Where the turning head of a hand tool meets its plastic housing, a steel riser comes out through a large opening. This part closes that opening and steadies the riser in the housing. Heights are from its lower end.

- Riser: 18 mm diameter, right through.
- Housing: two halves that close sideways, with a 2.5 mm lip round a 38 mm opening, from 4.3 to 6.8 mm. The top of the housing is about 60 mm wide.
- Circlip on the riser from 29.6 mm, sweeping 26.2 mm with its lugs; a 25 mm washer on it, up to 32.3 mm.
- Above the washer a 35.5 mm disc spring, then the head's underside at 33.8 mm, which turns.
- Side load about 50 N, the tool's weight.
- Visible, knocked on site, and light.
- 2,000 a year.

It is a round part with grooves and steps and a visible face, so it is turned from 6061 aluminium from both ends and anodised.

A groove 3.15 mm wide with a 38 mm root takes the housing's lip. Since the halves close sideways, they trap the collar without a screw. Above the groove a 60 mm flange covers the opening, and a cone brings the outside down to 41 mm under the head.

Only a web 9.3 mm long touches the riser, bored 18.1 mm for a free sliding fit; that is ample for 50 N. Below the web the bore opens to 32 mm, which takes out 10.9 cm³, or 30 g.

On top, a 28 mm recess 3 mm deep gives the circlip's lugs and the washer room at any angle. The upper face ends level with the washer at 32.3 mm, so the disc spring bears on the washer and the head clears the collar by 1.5 mm.

CAD program (CadQuery, mm):

```python
"""Collar."""

import cadquery as cq

GLAND = 3.15
RISER_D = 18
COLLAR_L = 32.3
COLLAR = [(42, 0), (44, 1), (44, 7), (58, 7), (60, 8), (60, 24.5), (58.5, 26), (41, COLLAR_L)]
COLLAR_GROOVE = (38, 3.85, GLAND)  # takes the housing's lip
COLLAR_BORE = [(32, 0), (32, 20), (RISER_D + 0.1, 20), (RISER_D + 0.1, COLLAR_L - 3), (28, COLLAR_L - 3), (28, COLLAR_L)]

body = (
    cq.Workplane("XZ")
    .polyline([(d / 2, z) for d, z in COLLAR + COLLAR_BORE[::-1]])
    .close()
    .revolve(360, (0, 0, 0), (0, 1, 0))
)

root, z, width = COLLAR_GROOVE
groove = cq.Workplane("XY", origin=(0, 0, z)).circle(root / 2 + 30).circle(root / 2).extrude(width)

result = body.cut(groove)
```
